Four small magnets sit in the underside of a toy's turning ABS disc, and because a child could swallow them they must stay shut in for good, even when the disc is prised off. From the plane of the pockets' mouths, with the magnets flush: the pockets are 6 mm across outside with 4.1 mm bores, evenly spaced on a 13.3 mm radius; a skirt round them has an inside radius of 17.4 mm, snap hooks at the centre need a clear radius of 10.1 mm, and the end of a motor shaft passes 1.5 mm below. The yearly need is 20,000.

Four separate lids would be four more small parts to place and to lose, so a single flat ring covers all the pockets. It is moulded in ABS like the disc, so the two can be welded ultrasonically and no glue joint has to hold the magnets.

The ring runs from radius 10.3 to 17.3 mm. The inner edge matches the pockets' inner sides and stays clear of the hooks. The outer edge has 0.1 mm to the skirt, which centres the ring without a jig, and a 0.3 mm chamfer leads it in.

The weld has the pockets' end faces to work on: 4 x π/4 x (6² - 4.1²) = 60 mm². As drawn, though, these faces are as flat as the ring, with no ridge to start the melt, and such a weld can't be relied on to hold the magnets. Before the parts are made, the disc's designer must therefore add a pointed ridge all round on each pocket's end face, 5 mm across, 0.25 mm high and 0.5 mm wide at its foot. On the disc's side it lets the ring go in at any turn, and the ring's own face stays flat to meet it. A thickness of 1 mm leaves 0.5 mm above the passing shaft, of which the melted ridges take less than 0.1 mm. The pull that the weld stands is to be tested.

The model, in build123d:

```python
"""Magnet cap."""

import functools
from build123d import *

DISC_R = 18.5
SLIP = 0.2
SKIRT_T = 1
MAGNET_R = 13.3
POCKET_D = 6
MAGNET_CAP_T = 1


def profile(*points, rounds=()):
    """A half section (radius, z) to revolve; rounds: (corner, radius)."""
    with BuildSketch(Plane.XZ) as half:
        with BuildLine():
            Polyline(*points, close=True)
        make_face()
        for corner, radius in rounds:
            fillet(half.vertices().sort_by_distance((*points[corner], 0))[0], radius)
    return half.sketch


@functools.cache
def make_magnet_cap():
    """Centred by the disc's skirt and welded onto its pockets, it shuts the magnets in for good.
    The pockets' mouths are at z = MAGNET_CAP_T, a flat face for the disc's weld ridges; the face z = 0 looks down at the motor shaft."""
    r0, r1 = MAGNET_R - POCKET_D / 2, DISC_R - SKIRT_T - SLIP
    with BuildPart() as cap:
        revolve(profile((r0, 0), (r1, 0), (r1, MAGNET_CAP_T - 0.3), (r1 - 0.3, MAGNET_CAP_T), (r0, MAGNET_CAP_T)), Axis.Z)
    return cap.part


result = make_magnet_cap()
```
